Please design the rear door of the drone's battery bay. Crews open it at every battery change, and it keeps the 9 kg pack in.

Datum: the bay's centre line and the top of its floor, in mm, hinges on the +x side. The bay's rear edges run from 3 below the floor to 117.5 above it, and out to x 97 on the hinge side. On the other side the latches' keeper plate stands at x -94.5, and the door must swing past it. Two hinges, with their pins at x 98.5, take M3 screws at x 86, heights 16.5, 28.5, 86.5 and 98.5. Two slide bolts take M3 screws at x -84.5 and -65.5, heights 18.5 and 88.5.

Foam pads press on the inside with 20 N. In a 3 g stop the pack pushes with 265 N, through blocks at x 62 either side. Air should pass, and water must drain. 200 a year.

A flat door is the lightest answer, because the pack pushes close to the hinges and bolts and not in the middle. In a 3 g stop each block brings 132 N, at most 36.5 mm from the hinge pins or the keeper, which bends the sheet with about 4.8 N m. Phenolic laminate 2.5 mm thick, with half its height solid, has a modulus of 62 mm3 and sees 77 MPa, against a bending strength of about 100.

So laminate does not break, but it does not hold the pack either. It has a stiffness of only about 7 GPa, so the same 4.8 N m bows the door by some 40 mm and draws its ends together by far more than the 4.5 mm that the slide bolts reach past the keeper plate's inner face: they pull out. The door is therefore anodised aluminium 6061-T6, also 2.5 mm thick. At 69 GPa it bows 40 x 7 / 69 = 4 mm over the 193 mm from hinge pins to keeper. That draws its ends together by about 8/3 x 4² / 193 = 0.2 mm, so the bolts stay in. The 77 MPa is far below its yield strength of about 275. The door weighs 116 g, some 56 g more than in laminate.

I rout it from sheet: no tool to pay for at 200 a year. The aluminium is anodised after routing, so that the edges of slots and holes are protected from the wash water too. It is 191 mm wide and 120.5 mm high, so it covers the edges of floor and lid, and stops 0.5 mm short of the keeper plate.

Staggered slots, 8.5 mm wide and up to 30 mm long, slant across it. They let air through, drain water and save weight. They stay clear of the hinge screws, and a solid patch is left round each latch screw, where crews pull every day.

The model, in build123d:

```python
"""Door, drawn lying flat: x from the bay's centre line, y up from the top of its floor, z from the door's outer face into the bay."""

import math
from build123d import *

CLEAR = {3: 3.4, 4: 4.5, 5: 5.5, 6: 6.6, 8: 8.4, 10: 10.5}
PLATE_T = 3
BAY_X = 97
BAY_H = 115
PANEL_T = 2.5  # aluminium 6061-T6, anodised after routing; laminate this thick bows until the slide bolts pull out
HINGE_Z = (22.5, 92.5)
HINGE_PITCH = 12
SIDE_SCREWS = [z + s * HINGE_PITCH / 2 for z in HINGE_Z for s in (-1, 1)]
SLOT_L, SLOT_W, SLOT_PITCH, SLOT_ROWS, SLOT_ANGLE = 30, 8.5, 38, 15, 32
LATCH_X = -75
LATCH_PITCH = 19
DOOR_HINGE_X = 86


def outline(points, plane=Plane.XY):
    """A face inside the points; a third number rounds that corner."""
    with BuildSketch(mode=Mode.PRIVATE) as sketch:
        Polygon(*[p[:2] for p in points], align=None)
        for x, y, radius in (p for p in points if len(p) == 3):
            fillet(sketch.vertices().sort_by_distance((x, y, 0))[0], radius)
    face = sketch.sketch.face()
    return plane * (face if face.normal_at().Z > 0 else -face)


def holes(points, d):
    """Round holes in the sketch that is being drawn."""
    with Locations(*points):
        Circle(d / 2, mode=Mode.SUBTRACT)


def turn(point, degrees):
    c, s = math.cos(math.radians(degrees)), math.sin(math.radians(degrees))
    return point[0] * c - point[1] * s, point[0] * s + point[1] * c


def lattice(x0, x1, y0, y1, angle, clear=()):
    """Staggered slanting slots in a panel's sketch, shortened at the frame and round the spots (x, y, radius) that stay solid."""
    r, cx, cy, slots = SLOT_W / 2, (x0 + x1) / 2, (y0 + y1) / 2, []
    free = lambda x, y: x0 + r <= x <= x1 - r and y0 + r <= y <= y1 - r and all(math.hypot(x - a, y - b) > c + r for a, b, c in clear)
    spot = lambda along, row: tuple(a + b for a, b in zip(turn((along, row * SLOT_ROWS), angle), (cx, cy)))
    for row in range(-12, 13):
        for k in range(-6, 7):
            start = (k + row % 2 / 2) * SLOT_PITCH - (SLOT_L - SLOT_W) / 2
            run = [t for t in (start + i * (SLOT_L - SLOT_W) / 4 for i in range(5)) if free(*spot(t, row))]
            if len(run) > 1 and free(*spot((run[0] + run[-1]) / 2, row)):
                slots.append(Location((*spot((run[0] + run[-1]) / 2, row), 0), angle) * SlotCenterToCenter(run[-1] - run[0], SLOT_W, mode=Mode.PRIVATE))
    add(slots, mode=Mode.SUBTRACT)


LATCH_HOLES = [(LATCH_X + s * LATCH_PITCH / 2, z - 4) for z in HINGE_Z for s in (1, -1)]

screws = [(DOOR_HINGE_X, z) for z in SIDE_SCREWS] + LATCH_HOLES
with BuildPart() as part:
    with BuildSketch():
        add(outline([(PANEL_T + 0.5 - BAY_X, -PLATE_T, 2), (BAY_X, -PLATE_T, 2), (BAY_X, BAY_H + PANEL_T, 2), (PANEL_T + 0.5 - BAY_X, BAY_H + PANEL_T, 2)]))
        holes(screws, CLEAR[3])
        lattice(-84, 80, 5, BAY_H - 5, -SLOT_ANGLE, [(x, z + 3, 11) for x, z in LATCH_HOLES])
    extrude(amount=PANEL_T)

result = part.part
```
